Rear wall of a ceiling-hung arm's base; the arm's carriage climbs on it. Stiffness decides accuracy. Datum: the arm's upright axis, 412 mm below the ceiling; x across, y rearward, z up.

- Two 20 mm rails at x -76 and 44, seated at y 102, z 45 to 385; M5 every 60 from z 65.
- Ball screw at x 90, y 51. Its head, x 68 to 112, seats at y 102, M6 at x 79/101, z 319/341. A 24 mm bearing steadies it at z 11 to 17.
- Top plate at z 397: M6 at x ±30, ±90, dowels at ±60, all y 110.
- Side plates at x ±115.5: M5 at y 93, z 45, 170, 295.
- Bottom plate at z 6: M3 at x ±52, ±72, y 78.
- Side covers: their tabs reach under the shelf to x ±84 and seat at z 9, M3 at x ±92, y 77.
- Connector panel behind, seated at y 116.4: x -52 to 26, z 284 to 378, M4 at x -47/21, z 289/373.
- In front, at y 102: M4 for a cable guide at x -10.5 and -0.5, z 227, and for an earth screw at x -10, z 246.
- A 164 mm column moves on the axis.
- Buffers at (-86, 56) and (65, 72) strike at z 20, 9 kN together. The carriage floor then reaches z 31. It runs from x -104 to 112, back to y 71 left of x 56 and to y 84 right of it, its outer corners rounded to 10.

400 a year.

Stiffness counts for more than weight here, so I take grey iron, and 400 a year suits sand casting. The wall is 8 mm thick, from y 110 to 118, with 8 mm ribs down both sides, three cross ribs and a 16 mm flange for the top plate's screws.

The rail seats and the pad for the screw's head share the plane y 102, so one set-up mills them parallel. The head reaches x 112, beyond the wall's edge at x 108, so its pad is milled across the side rib and off that edge, to x 110. A cut that stopped at x 107 would leave a strip of the rib as cast at the same level, and a casting that stands proud there tilts the head. The right rail lies against a milled shoulder, which sets its line.

The buffers strike a 14 mm shelf, 54 and 38 mm out from the wall. The step milled under it for the cover's tab leaves 10 mm below most of the left buffer. Four ribs carry it. Under the carriage floor they stay at or below z 28, which is 3 mm below it. For that the outer left one's root has a radius of 12: one of 25 would reach z 30 at the floor's corner and leave 1 mm, which a sand casting can use up. Behind the floor the outer two climb to z 160. With that root at 25, I estimate 135 MPa in them at 9 kN. The smaller root takes 2 mm off its rib at y 70 and adds to the stress there, so a drop test must prove the casting. The shelf is cut to R85, 3 mm clear of the column. Lugs at the sides bring the wall out to the side plates.

The model, in CadQuery:

```python
"""Lift frame."""

import math
import cadquery as cq

DRAFT = 1.2  # of the casting, in degrees
STOCK = 2  # on cast faces that are machined
LEAD_IN = 0.5
IRON_TIGHT = 0.015
SNUG = 0.02  # play of the 6901 bearing, which slides in its bore
BASE_X = 108
BASE_Y = 118
BASE_BOTTOM = 6
BASE_TOP = 412
TOP_T = 15
COVER_X = 125
COVER_R = 26
COVER_WALL = 2.6
COVER_RIM = BASE_X + 0.3
FOOT_BLEND = [(132, 3), (160, 18)]  # radius and height of the cone that takes off the walls' lower corners
COLUMN_R = 82
ROOT_R = 2.5
BEARING_SEAT = 24 + SNUG  # 6901
WALL_T, RIB_Y, WALL_R, FLANGE_T, SHELF_TOP, SHELF_Y = 8, 102, 32, 16, 20, 33
CROSS_RIBS = (110, 200, 280)
WALL_TOP = BASE_TOP - TOP_T
TOP_SCREWS, TOP_DOWELS = [(x, 110) for x in (-90, -30, 30, 90)], [(-60, 110), (60, 110)]
BOTTOM_SCREWS = [(x, 78) for x in (-72, -52, 52, 72)]
COVER_TAB = (84, 85)
FOOT_SCREWS = [(-92, 77), (92, 77)]
LEDGE = (115.5, 96)
WALL_LUG, WALL_LUG_Y, WALL_LUG_Z, WALL_LUG_STEP = (86, 9), 93, (45, 170, 295), (103, 109)
RAIL_X, RAIL_Y, RAIL_Z, RAIL_HOLES = (-76, 44), 102, (45, 385), range(65, 366, 60)
RAIL_W = 20
SCREW_AT = (90, 51)
HEAD_Z = (310, 349.3)
HEAD_SCREWS = [(x, z) for x in (79, 101) for z in (319, 341)]
# Two sides of each rib, and its back in y and z; the first one's root is kept small, to clear the carriage floor's corner
SHELF_RIBS = [
    ((-108, -100), [(34, 19), (42, 25), (72, 28, 12), (85, 54), (103, 160)]),
    ((-90, -61), [(70, 19), (100, 24, 12), (100, 38)]),
    ((30, 59), [(80, 19), (100, 24, 12), (100, 38)]),
    ((100, 108), [(60, 19), (86, 26, 10), (86, 56), (103, 160)]),
]
PANEL = (-52, 26, 284, 378)
PANEL_Y = 116.4
PANEL_SCREWS = [(x, z) for x in (-47, 21) for z in (289, 373)]
SERVICE_HOLES = [(x, z) for x in (-35, 15) for z in (55, 262)]  # M6; they hold the frame on the mill
LOOP_X = -16
LOOP_R = 32.5
GUIDE_Z = 227
GUIDE_T = 2
GUIDE_SCREWS = [(LOOP_X + LOOP_R + GUIDE_T - reach, GUIDE_Z) for reach in (19, 29)]  # where the cable guide is screwed on
EARTH_STUD = (-10, 246)
SLOPE = math.tan(math.radians(DRAFT))
PITCH = {3: 0.5, 4: 0.7, 5: 0.8, 6: 1}
CLEARANCE = {6: 6.6}
COUNTERBORE = {6: 11}
TAB_SEAT = BASE_BOTTOM + COVER_WALL + 0.4  # with room for the covers' draft
INNER = BASE_Y - WALL_T


def oblong(x0, x1, y0, y1, radius=0):
    sketch = cq.Sketch().push([((x0 + x1) / 2, (y0 + y1) / 2)]).rect(abs(x1 - x0), abs(y1 - y0)).reset()
    return sketch.vertices().fillet(radius).reset() if radius else sketch


def slab(sketch, y0, y1, taper=0):
    """Extrudes a sketch in x and z from y0 forward to y1; with a taper it narrows on the way."""
    return cq.Workplane("XZ", origin=(0, y0, 0)).placeSketch(sketch).extrude(y0 - y1, taper=taper)


def outline(corners):
    """A polygon in y and z, as wide as the wall; a corner's third number is its own radius."""
    body = (
        cq.Workplane("YZ", origin=(-BASE_X - 1, 0, 0))
        .polyline([c[:2] for c in corners])
        .close()
        .extrude(2 * BASE_X + 2)
    )
    for y, z, *own in corners:
        if own:
            body = body.edges(cq.selectors.NearestToPointSelector((0, y, z))).fillet(own[0])
    return body


def drill(face, points, diameter, depth):
    """Cylinders from a workplane; the depth is signed along its normal."""
    return face.pushPoints(points).circle(diameter / 2).extrude(depth)


def tap(face, points, size, depth):
    """Blind threads with their core holes."""
    core_depth = depth + math.copysign(3 * PITCH[size], depth)
    return drill(face, points, size, depth).union(drill(face, points, round(size - PITCH[size], 1), core_depth))


def rail_seat(x):
    """The right rail lies against a shoulder."""
    return oblong(x - 23, x + (RAIL_W / 2 if x > 0 else 24), RAIL_Z[0] - 8.5, WALL_TOP + 10, 8.2)


def shelf_rib(sides, back):
    (toe, low), top = back[0], back[-1][1]
    rib = slab(oblong(*sides, low - 3, top + 3), INNER + 1, toe, DRAFT)
    return rib.intersect(outline([(toe, low - 1), *back, (INNER + 1, top + 0.5), (INNER + 1, low - 1.5)]))


# Faces that are milled at the level of the rails
rail_pads = [oblong(x - 14, x + 15, SHELF_TOP + 14, RAIL_Z[1] + 3, 4) for x in RAIL_X]
other_pads = [
    oblong(SCREW_AT[0] - 20, BASE_X + 2, HEAD_Z[0] - 2, HEAD_Z[1] + 2, 4),  # for the screw's head; it runs off the wall's edge
    oblong(EARTH_STUD[0] - 8, LOOP_X + LOOP_R, GUIDE_Z - 7, EARTH_STUD[1] + 7, 4),
]

# The wall as cast: skin, curved foot, shelf and ribs
low, top = BASE_BOTTOM - 2.8, WALL_TOP + STOCK
section = oblong(-COVER_RIM, COVER_RIM, low, top)
envelope = slab(section, INNER, SHELF_Y - 5, DRAFT).union(
    slab(section, INNER, INNER - WALL_T - 5, DRAFT).mirror("XZ", (0, INNER, 0))
)

frame = outline([
    (SHELF_Y, low),
    (BASE_Y, low, WALL_R),
    (BASE_Y, top),
    (INNER, top),
    (INNER, SHELF_TOP + 0.4, 14),
    (SHELF_Y, SHELF_TOP + 0.4 - (INNER - SHELF_Y) * SLOPE),
])
for side in (-1, 1):
    rib = oblong(side * (BASE_X - WALL_T), side * (BASE_X + 5), SHELF_TOP + 6, top + 5)
    frame = frame.union(slab(rib, INNER + 1, RIB_Y, DRAFT))
frame = frame.union(slab(oblong(-BASE_X - 5, BASE_X + 5, WALL_TOP - FLANGE_T, top + 5), INNER + 1, RIB_Y, DRAFT))
for z in CROSS_RIBS:
    frame = frame.union(slab(oblong(-BASE_X, BASE_X, z - 3.5, z + 3.5), INNER + 1, INNER - 5, 5))
for pad in rail_pads + other_pads:
    frame = frame.union(slab(pad, INNER + 1, RAIL_Y - STOCK - 0.5, DRAFT))
frame = frame.intersect(envelope)
frame = (
    frame.faces("|Y")
    .filter(lambda f: abs(f.Center().y - INNER) < 1e-3)
    .edges()
    .filter(lambda e: e.Center().z > SHELF_TOP + 16)
    .fillet(ROOT_R)
)
for side in (-1, 1):
    for z in WALL_LUG_Z:
        lug = oblong(side * (BASE_X - WALL_T), side * (LEDGE[0] + STOCK), z - WALL_LUG[1], z + WALL_LUG[1], 2)
        frame = frame.union(slab(lug, INNER, WALL_LUG[0], DRAFT))
for sides, back in SHELF_RIBS:
    frame = frame.union(shelf_rib(sides, back))
frame = frame.cut(cq.Workplane("XY").circle(COLUMN_R + 3).extrude(SHELF_TOP + 3))
frame = frame.cut(
    cq.Workplane("XZ")
    .polyline([*FOOT_BLEND, (FOOT_BLEND[1][0], FOOT_BLEND[0][1])])
    .close()
    .revolve(360, (0, 0, 0), (0, 1, 0))
)

# Top and bottom
ground = cq.Workplane("XY")
top_face = cq.Workplane("XY", origin=(0, 0, WALL_TOP))
frame = frame.cut(top_face.rect(2 * BASE_X + 10, 2 * BASE_Y + 10).extrude(5))
frame = frame.cut(ground.rect(2 * BASE_X + 10, 2 * BASE_Y + 10).extrude(BASE_BOTTOM))
# Steps under the shelf for the covers' tabs
for side in (-1, 1):
    for x, z in ((COVER_TAB[0] - 1, TAB_SEAT), (COVER_X - COVER_R, BASE_BOTTOM + 2 * COVER_WALL)):
        plan = oblong(side * x, side * 130, 0, COVER_TAB[1] + 5.5, 5)
        frame = frame.cut(cq.Workplane("XY").placeSketch(plan).extrude(z))
frame = frame.cut(tap(top_face, TOP_SCREWS, 6, -13))
dowel = 6 - IRON_TIGHT
frame = (
    frame.copyWorkplane(cq.Workplane("XY", origin=(0, 0, WALL_TOP)))
    .pushPoints(TOP_DOWELS)
    .cskHole(dowel, dowel + 2 * LEAD_IN, 90, 10)
)
frame = frame.cut(tap(cq.Workplane("XY", origin=(0, 0, BASE_BOTTOM)), BOTTOM_SCREWS, 3, 8))
frame = frame.cut(tap(cq.Workplane("XY", origin=(0, 0, TAB_SEAT)), FOOT_SCREWS, 3, 6))

for side in (-1, 1):  # the lugs' faces, and room for the covers
    step = [
        (LEDGE[0], 0),
        (COVER_X, 0),
        (COVER_X, BASE_Y),
        (WALL_LUG_STEP[1], BASE_Y),
        (WALL_LUG_STEP[1], WALL_LUG_STEP[0]),
        (LEDGE[0], WALL_LUG_STEP[0]),
    ]
    frame = frame.cut(cq.Workplane("XY").polyline([(side * x, y) for x, y in step]).close().extrude(WALL_TOP))
    lug_face = cq.Workplane("YZ", origin=(side * LEDGE[0], 0, 0))
    frame = frame.cut(tap(lug_face, [(WALL_LUG_Y, z) for z in WALL_LUG_Z], 5, -side * 10.5))

# Front
for plan in [*map(rail_seat, RAIL_X), *other_pads]:
    frame = frame.cut(slab(plan, RAIL_Y, RAIL_Y - 3))
rail_face = cq.Workplane("XZ", origin=(0, RAIL_Y, 0))
frame = frame.cut(tap(rail_face, [(x, z) for x in RAIL_X for z in RAIL_HOLES], 5, -9))
frame = frame.cut(tap(rail_face, [EARTH_STUD, *GUIDE_SCREWS], 4, -9))

# Back
back_face = cq.Workplane("XZ", origin=(0, BASE_Y, 0))
frame = frame.cut(drill(back_face, HEAD_SCREWS, CLEARANCE[6], 17))
frame = frame.cut(drill(back_face, HEAD_SCREWS, COUNTERBORE[6], 7))
frame = frame.cut(slab(oblong(PANEL[0] - 1, PANEL[1] + 1, PANEL[2] - 1, PANEL[3] + 1, 6), BASE_Y, PANEL_Y))
frame = frame.cut(slab(oblong(PANEL[0] + 9, PANEL[1] - 9, PANEL[2] + 9, PANEL[3] - 9, 8), BASE_Y, RAIL_Y))
frame = frame.cut(drill(cq.Workplane("XZ", origin=(0, PANEL_Y, 0)), PANEL_SCREWS, 4, 8))
frame = frame.cut(drill(back_face, SERVICE_HOLES, 6, WALL_T + 1))

frame = frame.cut(drill(ground, [SCREW_AT], BEARING_SEAT, SHELF_TOP + 2))

result = frame
```
